Design the housing that holds one drive wheel of an indoor robot and lets it rise and fall. Datum: the axle's centre line, with z outward from the face that a 6 mm motor plate closes.

- The 12 mm axle runs in two 6001 bearings (28 x 8) at z 30 to 38 and 48 to 56. The 125 mm wheel spans z 63.5 to 98.5.
- A greased gear, 52.5 mm over its tips, lies at z 6 to 20. Its pinion, 27.5 mm over the tips, is centred 37.5 mm to one side and reaches z 25 with its screw. The plate carries the pinion's motor (1.3 kg, its middle at z -85), so it must keep that distance.
- Two upright 12 mm rods stand at z 44, 55 mm each side of the axle, in bushes 16 x 35. A spring presses on each with 46 N.
- The chassis's underside lies 49.5 mm above the axle. The housing rises 12 mm, to 5 mm rubber pads there at z 15, 45 mm each side of the axle. It falls 9 mm, to 3 mm pads at the rods' lower ends, which are 31 mm off the floor.

The wheel normally bears 123 N, at worst 324 N. Stay 25 mm off the floor. One shape serves both sides; 400 a year.

Gear centres, bearing seats and rod bores must agree in one piece, so I mill it from 6061-T6. Pocket, bearing seat and dowel holes are cut in one set-up.

The pocket is 57 mm wide and 26 mm deep, which leaves 2.25 mm round the gear. Two 4 mm dowels locate the motor plate and so keep the 37.5 mm; four M5 threads hold it. The bearings slide in from the pocket until the outer one meets a lip with a 23 mm bore, and a groove at the other end takes a circlip. The boss round them is 42 mm across, a 7 mm wall.

Two ears as tall as the bushes hold the rods. The wheel's middle stands 37 mm outside the rods and the motor's 129 mm inside them, and both tilt the housing the same way. So (123 N x 37 + 13 N x 129)/35 gives about 178 N at each end of the bushes. At a friction of 0.1 that drags with 36 N, well under the springs' 92 N, so the unit won't jam. The underside stays 30 mm off the floor.

CAD program (build123d, mm):

```python
"""Carrier. z runs out along the axle from the motor plate's face, and x runs down.

GEAR_X, BEARING_X, COLLAR_X, CARRIER_X and GUIDE_X are measured along the axle from the robot's middle;
CHASSIS_Z, AXLE_Z, ROD_Z and BUSH_Z are heights above the floor."""

import math
from build123d import *

CHASSIS_Z = 112
PITCH = {3: 0.5, 4: 0.7, 5: 0.8, 6: 1, 8: 1.25}
WHEEL_D = 125
AXLE_Z = WHEEL_D / 2
MODULE = 1.25
GEAR_TEETH = 40
PINION_TEETH = 20
CENTRES = MODULE * (GEAR_TEETH + PINION_TEETH) / 2
GEAR_X = 115
GEAR_W = 14
LEAD_IN = 0.5
BEARING_D, BEARING_W, SPACER_L = 28, 8, 10  # 6001-2RS
SEAT_D = BEARING_D + 0.01
BEARING_X = (GEAR_X + GEAR_W + SPACER_L, GEAR_X + GEAR_W + 2 * SPACER_L + BEARING_W)
COLLAR_X = BEARING_X[1] + BEARING_W
CIRCLIP_D = 29.4
GROOVE_W = 1.3
CARRIER_X, CARRIER_L, CASE_L, POCKET_L, POCKET_W, LIP_D = 109, 58, 30, 26, 57, 23
CASE_Y, CASE_H, CASE_R, BOSS_D = (-78, 70), 65, 6, 42
CASE_SCREWS = [(x, y) for y in (-69, 33) for x in (-24, 24)]
DOWEL_D, DOWELS, CASE_TAP = 4, [(0, -72), (0, 36)], 12
DOWEL_TIGHT = DOWEL_D - 0.03
DOWEL_DEPTH = 8
GUIDE_X = 153
GUIDE_Y = 55
ROD_L = 81
PAD_T = 3
DROOP = 9
BUSH_SEAT, BUSH_L = 16, 35  # H7, for ISO 2795 bushes
ROD_Z = CHASSIS_Z - ROD_L
BUSH_Z = ROD_Z + PAD_T + DROOP
FROM_ABOVE = (Align.CENTER, Align.CENTER, Align.MAX)


def outline(corners, inset=0.0):
    """A face within corners (u, v, radius) that run anticlockwise, moved in by inset."""
    points, bends = [Vector(c[:2]) for c in corners], []
    for k, corner in enumerate(points):
        a, b = (corner - points[k - 1]).normalized(), (points[(k + 1) % len(points)] - corner).normalized()
        turn = math.atan2(a.cross(b).Z, a.dot(b))
        inward = (Vector(-a.Y, a.X) + Vector(-b.Y, b.X)).normalized()
        corner = corner + inward * (inset / math.cos(turn / 2))
        radius = corners[k][2] - math.copysign(1, turn) * inset if corners[k][2] else 0
        reach = radius * abs(math.tan(turn / 2))
        bends.append((corner - a * reach, corner + inward * math.copysign(radius / math.cos(turn / 2) - radius, turn), corner + b * reach))
    edges = []
    for k, bend in enumerate(bends):
        edges.append(Edge.make_line(bends[k - 1][2], bend[0]))
        if corners[k][2]:
            edges.append(Edge.make_three_point_arc(*bend))
    return Face(Wire(edges))


def holes(places, d, depth):
    """Flat-bottomed holes down the z of each place."""
    with Locations(*places):
        Cylinder(d / 2, depth, align=FROM_ABOVE, mode=Mode.SUBTRACT)


def facing(way, *points):
    """Places whose z points that way."""
    return [Plane(p, z_dir=way).location for p in points]


def under(z, points):
    return facing((0, 0, -1), *((x, y, z) for x, y in points))


BUSH_FACES = [Location((AXLE_Z - BUSH_Z - BUSH_L, y, GUIDE_X - CARRIER_X), (0, -90, 0)) for y in (GUIDE_Y, -GUIDE_Y)]
GROOVE_Z = BEARING_X[0] - CARRIER_X - GROOVE_W - 0.1


def carrier_nose():
    """The bearing boss and the two ears that slide on the guide rods."""
    with BuildSketch() as plan:
        Circle(BOSS_D / 2)
        with Locations((AXLE_Z - BUSH_Z - BUSH_L / 2, 0)):
            RectangleRounded(BUSH_L, 2 * CASE_Y[1] - 4, 3)
        fillet(plan.vertices().filter_by(lambda v: abs(math.hypot(v.X, v.Y) - BOSS_D / 2) < 0.01 and abs(v.Y) > 1), 12)
    return plan.sketch


def gear_pocket():
    with BuildSketch() as plan:
        SlotCenterPoint((0, -CENTRES / 2), (0, 0), POCKET_W)
    return plan.sketch


def case_plan(span):
    return outline([(CASE_H / 2, span[0], CASE_R), (CASE_H / 2, span[1], CASE_R), (-CASE_H / 2, span[1], CASE_R), (-CASE_H / 2, span[0], CASE_R)])


with BuildPart() as part:
    extrude(case_plan(CASE_Y), CASE_L, (0, 0, 1))
    extrude(carrier_nose(), CARRIER_L, (0, 0, 1))
    extrude(gear_pocket(), POCKET_L, mode=Mode.SUBTRACT)
    holes(under(0, [(0, 0)]), LIP_D, CARRIER_L)
    holes(under(0, [(0, 0)]), SEAT_D, COLLAR_X - CARRIER_X)  # for 6001 bearings
    holes(under(GROOVE_Z, [(0, 0)]), CIRCLIP_D, GROOVE_W)
    holes(BUSH_FACES, BUSH_SEAT, BUSH_L)
    mouths = [e for e in part.edges().filter_by(GeomType.CIRCLE) if (round(2 * e.radius), round(e.arc_center.Z)) == (BEARING_D, POCKET_L) or round(2 * e.radius) == BUSH_SEAT and e.arc_center.X < 0]
    chamfer(mouths, LEAD_IN)
    holes(under(0, CASE_SCREWS), 5, CASE_TAP)
    holes(under(0, CASE_SCREWS), 5 - PITCH[5], CASE_TAP + 3)
    holes(under(0, DOWELS), DOWEL_TIGHT, DOWEL_DEPTH)
    holes(under(0, DOWELS), DOWEL_D - 0.2, DOWEL_DEPTH + 1)

result = part.part
```
